In a clean-room wafer stage, this plate slides ±78 mm in y and carries the X axis. Datum: optical axis, z 0 on the fixed base plate.

Underneath, hold the outer rails of two 200 mm ways (tops at z 3, M4 threads every 25 mm at x −88.5 and 88). Guide bars at x ±99, with 3 mm dowels at y ±73, set their position. The Y drive's bed hangs at x −133.5. Bars and bed take M4 screws every 42.5 mm. A sensor bracket takes M3 at x 111.5, y ±20.

On top go the inner rails of two 250 mm ways (undersides at z 9, inner edges at y −75 and 47, M3 every 25 mm). A plate ending at y 102 sweeps across at z 11. Behind it stands the X drive at z 10, to y 155 and x −115, on four M4 screws (x −84.2 and 114, y 108.5 and 137.5). The plate also takes this drive's two limit switches (x −64.2 and 87.8, y 147.75), cable ties, earth screw, end plate and cover, and has a 9 mm hole for the cable to the Y drive at x −104, y 147. The front face has four M3 threads, and the underside holds one M3 accessory screw.

Each drive pushes 340 N. 100 yearly.

There are 11 mm between the base and the plate that sweeps above. I make this plate 9 mm thick, which leaves 1 mm on each side. It is milled from stretched 6061-T6, and the way seats are cut last, once the plate has relaxed.

The Y rails lie in grooves 2 mm deep. These are 20 mm wide for an 18 mm way, because the guide bars position the rails and the groove walls must not. The X rails sit 1 mm deep against shoulders at y −75 and 47. Facing each rail that belongs to the neighbouring plate, the cut goes 0.5 mm deeper for clearance. Where the cuts cross, 9 − 2.5 − 1.5 = 5 mm remains.

The heads of the Y rail screws are sunk 3.8 mm, since at y −87.5 and 62.5 the outer rails of the X ways slide over them, with their undersides at z 9. A button head 2.2 mm high then ends at 10 − 3.8 + 2.2 = 8.4, which is 0.6 mm below those rails. The dowel holes are 2.98 mm, for a press fit. Only the rear strip runs back to y 155, and it stops at x −115 with the drive.

The model, in CadQuery:

```python
"""Middle plate. Its underside is z 0 here, 1 mm above the brief's z 0.

BASE_Z, MID_Z and Y_WAY_Z count from 42 mm below the brief's z 0.
"""

import cadquery as cq


def grid(xs, ys):
    return [(x, y) for x in xs for y in ys]


def both(size, middle=0):
    return (middle - size, middle + size)


def row(count, pitch, middle=0):
    return [middle + (k - (count - 1) / 2) * pitch for k in range(count)]


def shifted(points, x, y):
    return [(u + x, v + y) for u, v in points]


def beside(ways, reach):
    """A strip along each of a pair of ways, from its rollers outward, or inward if reach is negative."""
    return [sorted((way, way + side * reach)) for way, side in zip(ways, (-1, 1))]


PITCH = {1.6: 0.35, 2: 0.4, 2.5: 0.45, 3: 0.5, 4: 0.7, 5: 0.8, 6: 1, 12: 1, 16: 1, 35: 1}
CLEAR = {2: 2.4, 2.5: 2.9, 3: 3.4, 4: 4.5}
COUNTERBORE = {2.5: 5.2, 3: 6, 4: 8}
BASE_Z = 29
BASE_T = 13
MID_T = 9
GAP = 1
MID_Z = BASE_Z + BASE_T + GAP
LEFT = -155
RIGHT = 150
FRONT = -104
TRAVEL = 78
WAY_W = 18
WAY_H = 8
WAY_RELIEF = 0.5
WAY_HOLE = 5.5
WAY_PITCH = 25
WAY_THREAD = 6
Y_WAY_L, Y_WAY_XS, Y_WAY_SEAT = 200, (-83, 82.5), 5  # the right way stands off its bar, so its preload can be set
X_WAY_L, X_WAY_YS, X_WAY_SEAT = 250, (-84, 56), 1
Y_WAY_Z = BASE_Z + BASE_T - Y_WAY_SEAT
Y_WAY_ROW, X_WAY_ROW = row(Y_WAY_L // WAY_PITCH, WAY_PITCH), row(X_WAY_L // WAY_PITCH, WAY_PITCH)
Y_OUTER_SCREWS = grid((Y_WAY_XS[0] - WAY_HOLE, Y_WAY_XS[1] + WAY_HOLE), Y_WAY_ROW)
X_INNER_SCREWS = grid(X_WAY_ROW, (X_WAY_YS[0] + WAY_HOLE, X_WAY_YS[1] - WAY_HOLE))
Y_GROOVES = [both(WAY_W / 2 + GAP, x) for x in Y_WAY_XS]
X_SEATS = [(X_WAY_YS[0] - WAY_W / 2 - GAP, X_WAY_YS[0] + WAY_W / 2), (X_WAY_YS[1] - WAY_W / 2, X_WAY_YS[1] + WAY_W / 2 + GAP)]
Y_GROOVE_DEEP = Y_WAY_Z + WAY_H - MID_Z
X_OUTER_RELIEFS = beside(X_WAY_YS, WAY_W / 2 + GAP)  # each plate clears the other's rail
Y_INNER_RELIEFS = beside(Y_WAY_XS, -WAY_W / 2 - GAP)
Y_OUTER_SINK = 3.8
TOP_SINK = 3.2
BAR_W = 14
BAR_X = (WAY_W + BAR_W) / 2 - Y_WAY_XS[0]
BAR_SCREWS = row(5, 42.5)
BAR_DOWELS = both(73)
DOWEL_HOLE = 2.98
DRIVE_L = 267
SEAT = -12
DRIVE_BACK = 32
X_DRIVE_AT, Y_DRIVE_AT = (152, 123), (-133.5, -167)
BEARING_W = 5
BLOCK_L = 45
TAIL_L = 12
CAP_T = 5
SEAT_DEEP = 2 * BEARING_W - 0.2  # the drive's two bearings stand 0.2 proud of their seat, so that their cap clamps them
CAP_X = SEAT_DEEP - BLOCK_L - 2 * BEARING_W
STOP_X = CAP_X - CAP_T
CAM_Y = 13
TAB_L = 24
NUT_X = STOP_X - TRAVEL - TAB_L / 2
TAIL_X = NUT_X - TRAVEL - (TAB_L + TAIL_L) / 2
BLOCK_SCREWS, TAIL_SCREWS = grid([-38], both(14.5)), grid([0], both(14.5))
SEAT_SCREWS = BLOCK_SCREWS + shifted(TAIL_SCREWS, TAIL_X, 0)
END_FOOT = SEAT - MID_T
END_SCREWS = grid([SEAT - MID_T / 2], (-11, 17))
SWITCH_XS, SWITCH_Y = both(TRAVEL - 2, NUT_X), CAM_Y + 11.75  # the roller ends midway between switching and its stop
SLED_L, SLED_W, SLED_T, SLED_SET, SLED_SLOTS = 26, 9, 2.5, 1.5, grid(both(10), [0])  # a switch's sled sets it toward the cam
SLED_SCREWS = [p for x in SWITCH_XS for p in shifted(SLED_SLOTS, x, SWITCH_Y)]
FRAME_EARTH = (-250, -15)
DRIVE_TIES = grid((-47, -101, -191, -240), [26])
X_COVER_REAR = grid([SEAT - 3], row(3, 115, -134))
EAR_Y = -113
MID_STEP, MID_REAR = (X_DRIVE_AT[0] - DRIVE_L, Y_DRIVE_AT[1] + DRIVE_L), X_DRIVE_AT[1] + DRIVE_BACK
MIDDLE = [(LEFT, FRONT), (RIGHT, FRONT), (RIGHT, MID_REAR), (MID_STEP[0], MID_REAR), MID_STEP, (LEFT, MID_STEP[1])]
LINK_HOLE, LINK_HOLE_D, ACCESSORY_SCREW = (-104, 147), 9, (133, -98)
FRONT_HOLES = grid((*both(37.5), *both(45.5)), [3])
X_SLED_XS = [both(SLED_L / 2 + 0.1, x + X_DRIVE_AT[0]) for x in SWITCH_XS]
X_SLED_Y = (X_DRIVE_AT[1] + SWITCH_Y - SLED_W / 2 - SLED_SET, MID_REAR + 4)
POST_AT = (111.5, 0)
POST_SCREWS = grid([0], both(20))
POST_SINK = 5.5


def top(level=MID_T):
    return cq.Workplane("XY", origin=(0, 0, level))


def tapped(body, face, points, d, depth):
    """A blind thread and its tap drill."""
    return (
        body.copyWorkplane(face)
        .pushPoints(points)
        .circle(d / 2)
        .cutBlind(-depth)
        .copyWorkplane(face)
        .pushPoints(points)
        .circle((d - PITCH[d]) / 2)
        .cutBlind(-depth - 1.6 * PITCH[d])
    )


def channels(level, deep, xs=((LEFT, RIGHT),), ys=((EAR_Y, MID_REAR),)):
    """Bars to cut from a plate: right across it, or pockets if both xs and ys are given."""
    strips = top(level)
    for (x0, x1), (y0, y1) in grid(xs, ys):
        strips = strips.moveTo((x0 + x1) / 2, (y0 + y1) / 2).rect(x1 - x0, y1 - y0)
    return strips.extrude(deep)


plate = (
    cq.Workplane("XY")
    .polyline(MIDDLE)
    .close()
    .extrude(MID_T)
    .edges("|Z")
    .edges(cq.selectors.NearestToPointSelector((*MID_STEP, MID_T / 2)))
    .fillet(5.5)
    .cut(channels(0, Y_GROOVE_DEEP, xs=Y_GROOVES))
    .cut(channels(0, Y_GROOVE_DEEP + WAY_RELIEF, xs=Y_INNER_RELIEFS))
    .cut(channels(MID_T, -X_WAY_SEAT, ys=X_SEATS))
    .cut(channels(MID_T, -X_WAY_SEAT - WAY_RELIEF, ys=X_OUTER_RELIEFS))
    .cut(channels(MID_T, -SLED_T, xs=X_SLED_XS, ys=[X_SLED_Y]).edges("|Z").fillet(2.5))
)

for d, sink, points in ((4, Y_OUTER_SINK, Y_OUTER_SCREWS), (3, POST_SINK, shifted(POST_SCREWS, *POST_AT))):
    plate = plate.copyWorkplane(top()).pushPoints(points).cboreHole(CLEAR[d], COUNTERBORE[d], sink)
plate = tapped(plate, top(MID_T - X_WAY_SEAT), X_INNER_SCREWS, 3, WAY_THREAD)
plate = (
    plate.copyWorkplane(top())
    .pushPoints(grid((*both(BAR_X), Y_DRIVE_AT[0]), BAR_SCREWS) + shifted(SEAT_SCREWS, *X_DRIVE_AT))
    .hole(4)
    .copyWorkplane(top())
    .pushPoints(grid(both(BAR_X), BAR_DOWELS))
    .hole(DOWEL_HOLE)
    .copyWorkplane(cq.Workplane("YX", origin=(*ACCESSORY_SCREW, 0)))
    .pushPoints([(0, 0)])
    .cboreHole(3, COUNTERBORE[3], TOP_SINK)
    .copyWorkplane(top())
    .pushPoints([LINK_HOLE])
    .hole(LINK_HOLE_D)
)
plate = tapped(plate, top(MID_T - SLED_T), shifted(SLED_SCREWS, *X_DRIVE_AT), 2, 4.2)
plate = tapped(plate, top(), shifted(DRIVE_TIES + [FRAME_EARTH], *X_DRIVE_AT), 2.5, 5.2)

# the left and rear faces take their points as z first
front = cq.Workplane("XZ", origin=(0, FRONT, 0))
step = cq.Workplane("ZY", origin=(MID_STEP[0], 0, 0))
rear = cq.Workplane("ZX", origin=(0, MID_REAR, 0))
plate = tapped(plate, front, FRONT_HOLES, 3, 6)
plate = tapped(plate, step, shifted(END_SCREWS, -END_FOOT, X_DRIVE_AT[1]), 3, 7)
plate = tapped(plate, rear, shifted(X_COVER_REAR, -END_FOOT, X_DRIVE_AT[0]), 2.5, 5)

result = plate
```
